Upper bearing of an actuator's pinion, which turns a quarter turn and stalls against side stops. Yearly need is 4,000.

Heights are from the housing face that it rests against, from below:
- Housing: aluminium, 17 mm bore, 5 mm deep, then a 14.3 mm hole.
- Pinion journal: 13.95 mm.
- A steel cam on the pinion has its top face at -1.7 and turns with it. It must not rub on the housing.
- Side load: 5.4 kN at each stall at 8 bar, almost no motion at that moment.
- During assembly an O-ring, 14.8 mm across on the journal, passes up through the bearing.
- Greased once, for life.

The side load rules out plastic: on a bore this short it means 5,390 N / (13.95 x 5.3 mm) = 73 MPa. CuSn12 bronze carries that at standstill, though wear is still to be tested. The part is turned in one piece.

Its outside is 17.06 mm, a press fit in the housing. The bore is 14.1 mm and closes slightly when pressed in. The sleeve is 4.8 mm long, so it stops short of the 5 mm seat's floor and the flange always lands first.

The flange, 24 mm across and 1.5 mm thick, doubles as a thrust washer above the cam and leaves 0.2 mm of end play. Below, the bore widens by 0.4 mm a side over 1 mm. That makes the mouth 14.9 mm, just enough to lead the O-ring in.

CAD program (build123d, mm):

```python
"""Top bearing."""

from build123d import *

BUSH_TIGHT = 0.06
JOURNAL_D = 13.95
BEARING_D = 17
BEARING_L = 5
THRUST_D = 24
THRUST_T = 1.5


def outline(corners):
    """A face in the open sketch from corners (u, v) or (u, v, radius)."""
    area = sum(a[0] * b[1] - a[1] * b[0] for a, b in zip(corners, [*corners[1:], corners[0]]))
    face = Face(Wire.make_polygon([c[:2] for c in corners][::1 if area > 0 else -1]))
    for u, v, radius in (c for c in corners if len(c) == 3):
        face = face.fillet_2d(radius, [face.vertices().sort_by_distance((u, v, 0))[0]])
    return add(face)


def bearing_profile():
    # A flanged bush that takes the stop screws' side load; the flange is the inner thrust washer
    inside, outside, top = (JOURNAL_D + 0.15) / 2, (BEARING_D + BUSH_TIGHT) / 2, BEARING_L - 0.2
    return [(inside, top), (outside - 0.4, top), (outside, top - 0.4), (outside, 0), (THRUST_D / 2, 0), (THRUST_D / 2, -THRUST_T),
            (inside + 0.4, -THRUST_T), (inside, 1 - THRUST_T)]


points = bearing_profile()
axis = Axis.Z

with BuildPart() as part:
    with BuildSketch(Plane.XZ if axis == Axis.Z else Plane((0, 0, 0), (0, 1, 0), (0, 0, -1))):
        outline(points)
    revolve(axis=axis)

result = part.part
```
